Design the drip ledge above a griddle's control panel. It keeps grease off the panel and the knob bezels, and closes the top between panel and firebox.

Datum: the panel's front face, its top face and its centre.
- The panel is 915 wide, with a flat top 29 deep.
- The firebox's top begins 29.5 behind the front face. It is level with the panel's top, but 1 higher along a 32 mm rim at each side.
- The griddle plate's front wall hangs 9 ahead of the panel, 25 above it.
- Bezels stand 28 out, their tops 48 down. Knobs stand 68 out, their tops 52 down, and need finger room.
- At the sides, shelf brackets begin 21 down, and the shelves' edges are 2.5 outside the panel.

A hand may lean on the front edge with 100 N. Heat, grease and rain reach it. One per griddle, 20,000 a year.

Grease that runs off the plate has to land on the ledge and drip clear of the bezels. The ledge therefore reaches 30 mm ahead of the panel: 21 mm beyond the plate's wall and 2 mm beyond the bezels. The knobs stand 38 mm further out still, so drips above a knob land on it.

It is a 1 mm DC01 tray, blanked, folded on three sides, welded to the panel's top and powder coated with it. Its top lies level with the firebox's side rims and stops 0.5 mm short of the firebox.

The front and side lips are 20 mm deep. The side lips hang outside the panel, 1.5 mm from the shelves, and end 2 mm above the brackets. Under the front lip 33 mm remains above the knobs.

The front lip also spreads a leaning hand. If it shares 100 N over 200 mm of sheet, the bend at the panel sees 100 × 30 / 33 mm³ = 90 MPa, which 1 mm steel can stand.

The part in CadQuery (millimetres):

```python
"""Ledge. The panel's front face lies at y = -259, its top at z = 881 and its centre at x = 0; -y is ahead."""

import cadquery as cq

T = 1
NUT_HEAD = {4: 1, 5: 1, 6: 1.5}
CART_X = 455
BODY_X, BODY_Y, RETURN = CART_X + NUT_HEAD[6] + T, 259, 29
BODY_TOP = 882
LEDGE_Y, LEDGE_H = -289, 20

width = 2 * (BODY_X + T)
depth = RETURN - BODY_Y - LEDGE_Y
bottom = BODY_TOP - LEDGE_H
centered = (True, False, False)

# Top with the two side flanges
sides = (
    cq.Workplane("XY", origin=(0, LEDGE_Y + 2 * T, bottom))
    .box(width, depth - 2 * T, LEDGE_H, centered=centered)
    .edges("|Y and >Z")
    .fillet(2 * T)
)
sides_inside = (
    cq.Workplane("XY", origin=(0, LEDGE_Y + 2 * T, bottom))
    .box(width - 2 * T, depth - 2 * T, LEDGE_H - T, centered=centered)
    .edges("|Y and >Z")
    .fillet(T)
)

# Top with the front flange, clear of the side bends
front = (
    cq.Workplane("XY", origin=(0, LEDGE_Y, bottom))
    .box(width - 4 * T, depth, LEDGE_H, centered=centered)
    .edges("|X and >Z and <Y")
    .fillet(2 * T)
)
front_inside = (
    cq.Workplane("XY", origin=(0, LEDGE_Y + T, bottom))
    .box(width - 4 * T, depth - T, LEDGE_H - T, centered=centered)
    .edges("|X and >Z and <Y")
    .fillet(T)
)

ledge = sides.cut(sides_inside).union(front.cut(front_inside))

result = ledge
```
